Oil from a lathe's hydraulic valves falls back into the tank through a hole in the lid. If it splashed onto the surface it would carry air to the pump, so this part leads it down.

- Datum: the underside of the tank's steel lid. The hole in the lid is 10 mm in diameter.
- The tank's floor lies 168 mm below the datum.
- Inside, the tank measures 264 x 351 mm. It is filled with 10 litres of mineral oil.
- Up to 12 L/min flows back, without pressure.
- The outlet should stay covered even when half of the oil has been lost.
- The part is lowered into the tank with the lid.
- One per machine, 120 machines a year.

A piece of plain steel tube is enough, since the oil only has to be led downward. It is sawn square from stock 14 x 2 mm and needs no further machining. S235 can be welded to the steel lid, and the 2 mm wall gives the seam enough metal.

The 10 mm bore continues the lid's hole without a step. At 12 L/min the oil moves at 200,000 / 78.5 = 2.5 m/s.

The length is 130 mm. Ten litres stand 10,000,000 / (264 × 351) = 108 mm deep, so the surface lies 60 mm below the lid and the pipe dips 70 mm into the oil. About 70 × 264 × 351 = 6.5 litres could be lost before the outlet is uncovered, more than the half that is asked for.

Below the outlet 38 mm remain to the floor. The ring-shaped way out there, π × 10 × 38 = 1,190 mm², is fifteen times the bore's area, so the floor does not hold the flow back.

The model, in FreeCAD:

```python
"""Return pipe. z = 0 is the underside of the lid, and z points down into the tank."""

import FreeCAD as App
import Part
from FreeCAD import Vector

RETURN_PIPE = (14, 2, 130)


def plain_ring(bore, outside, width):
    return Part.makeCylinder(outside / 2, width).cut(Part.makeCylinder(bore / 2, width))


d, wall, length = RETURN_PIPE

result = plain_ring(d - 2 * wall, d, length)  # ends under the oil's level, so that it draws no air in
Part.show(result)
```
